Liquid sucked in by our spin coater's vacuum chuck is caught in a jar below the cabinet. Design the fixed head that the jar screws into. Origin: jar axis, top of the base pan; mm.

- Pan: hole 57.5; M4 studs at (-26, 26) and (26, -26), 33 high.
- Jar: comes from below until its shoulder meets the head at height 0. Neck 8.5 high, thread M50 x 1.5 above 3.5. Its O-ring, cord 2 on a 48 root, is centred at 2.15.
- Spindle hose: G1/8 fitting from the left. It leaves the spindle at height 25 and must fall all the way.
- Outlet hose to the pump: G1/8, upward. No liquid may enter it.
- Liquid sensor: G1/8, from above; its 7 mm tip reaches 27.5 below its seat and must end at -1.5.

Free room from the axis: 35 to the front, 37 to the right. Vacuum is -85 kPa; resist, PGMEA, acetone and isopropanol pass. 200 a year.

Hoses and sensor stay on this block, so the jar can be unscrewed without undoing a joint. The block is 64 x 64 x 26 mm, inside the free room; its height puts the sensor's tip at -1.5 mm.

It is milled from 6061-T6, with the jar's seat and thread cut on the lathe and the ports drilled in a jig, then anodised.

The inlet lies 18.5 mm above the pan, 6.5 mm below the spindle's port, so the hose falls. It turns down through a nose 8 mm across, whose tip hangs 4.5 mm below the roof. The outlet opens in that roof, 4 mm to the side of the nose. Drops fall into the jar while air turns up and away.

The O-ring seals in a 51.3 mm bore: a gap of 1.65 mm squeezes the 2 mm cord by 17%. A bevelled mouth leads it in. The bore is wider than the M50 thread above it, so the jar's thread passes without touching the sealing wall. Two 4.5 mm holes take the studs.

The model, in CadQuery:

```python
"""Trap head. Stays on the pan with both hoses and the sensor. Its nose lets the liquid fall into the jar, clear of the outlet."""

from math import radians, tan
import cadquery as cq

CLEAR = {3: 3.4, 4: 4.5, 5: 5.5, 6: 6.6, 8: 9}
DRILL_POINT = 0.3  # length of a point of 118 degrees, in diameters
LEAD_SLOPE = tan(radians(30))  # lead-ins for seals and press fits
G18 = (9.73, 0.907)
PORT_THREAD_L = 7.5
TRAP_BLOCK = (64, 64, 6)
TRAP_H = 26
TRAP_STUDS = [(-26, 26), (26, -26)]
TRAP_THREAD, TRAP_SEAL_D, TRAP_LEAD_IN, TRAP_RELIEF, TRAP_BORE_H, TRAP_DOME_D, TRAP_ROOF = (50, 1.5), 51.3, 1.2, (50.5, 2.65), 12, 37.5, 15
TRAP_NOSE_D, TRAP_NOSE_Z, TRAP_DRIP_D, TRAP_PASSAGE_D, TRAP_INLET_Z, TRAP_PORT_R = 8, 10.5, 5, 4, 18.5, 12.5
JAR_NECK_H = 8.5
TRAP_THREAD_Z = 3.5
FLIP = (180, 0, 0)
TO_LEFT = (0, -90, 0)
TRAP_GALLERIES = [(cq.Location((-TRAP_BLOCK[0] / 2, 0, TRAP_INLET_Z), TO_LEFT), TRAP_PASSAGE_D, (TRAP_BLOCK[0] + TRAP_PASSAGE_D) / 2),  # from the spindle to the drip nose
                  *[(cq.Location((0, y, TRAP_H)), round(G18[0] - G18[1], 1), TRAP_H - TRAP_ROOF) for y in (TRAP_PORT_R, -TRAP_PORT_R)]]  # to the pump; for the sensor


def turned(*corners):
    """A turned piece from half its section, as radius and height."""
    return cq.Workplane("XZ").polyline(corners).close().revolve(360, (0, 0, 0), (0, 1, 0))


def drill(body, place, d, depth):
    """A hole that ends in the drill's point, running down the place's z."""
    tool = turned((0, 0), (d / 2, 0), (d / 2, -depth), (0, -depth - DRILL_POINT * d))
    return body.cut(cq.Workplane(obj=tool.val().moved(place)))


def bore(body, place, d, depth):
    """A flat-bottomed hole."""
    tool = cq.Workplane("XY").circle(d / 2).extrude(-depth)
    return body.cut(cq.Workplane(obj=tool.val().moved(place)))


def core_size(d, pitch):
    return round(d - pitch, 1)


def tap_hole_depth(depth, pitch):
    return round(depth + 3 * pitch, 1)


def tap(body, place, d, depth, pitch):
    """A blind thread, drilled three pitches deeper."""
    body = bore(body, place, d, depth)
    return drill(body, place, core_size(d, pitch), tap_hole_depth(depth, pitch))


seal, thread, relief, core, dome, nose = [d / 2 for d in (TRAP_SEAL_D, TRAP_THREAD[0], TRAP_RELIEF[0], core_size(*TRAP_THREAD), TRAP_DOME_D, TRAP_NOSE_D)]
relief_top = JAR_NECK_H + TRAP_RELIEF[1]

head = (
    cq.Workplane("XY")
    .box(TRAP_BLOCK[0], TRAP_BLOCK[1], TRAP_H, centered=(True, True, False))
    .edges("|Z").fillet(TRAP_BLOCK[2])
)
head = head.cut(turned(
    (0, 0), (seal + TRAP_LEAD_IN * LEAD_SLOPE, 0), (seal, TRAP_LEAD_IN), (seal, TRAP_THREAD_Z), (thread, TRAP_THREAD_Z), (thread, JAR_NECK_H),
    (relief, JAR_NECK_H), (relief, relief_top), (core, relief_top), (core, TRAP_BORE_H), (dome, TRAP_BORE_H), (dome, TRAP_ROOF),
    (nose, TRAP_ROOF), (nose, TRAP_NOSE_Z), (0, TRAP_NOSE_Z)))
for port, d, depth in TRAP_GALLERIES:
    head = tap(head, port, G18[0], PORT_THREAD_L, G18[1])
    head = drill(head, port, d, depth)
head = drill(head, cq.Location((0, 0, TRAP_NOSE_Z), FLIP), TRAP_DRIP_D, TRAP_INLET_Z - TRAP_NOSE_Z)
head = head.cut(cq.Workplane("XY").pushPoints(TRAP_STUDS).circle(CLEAR[4] / 2).extrude(TRAP_H))

result = head
```
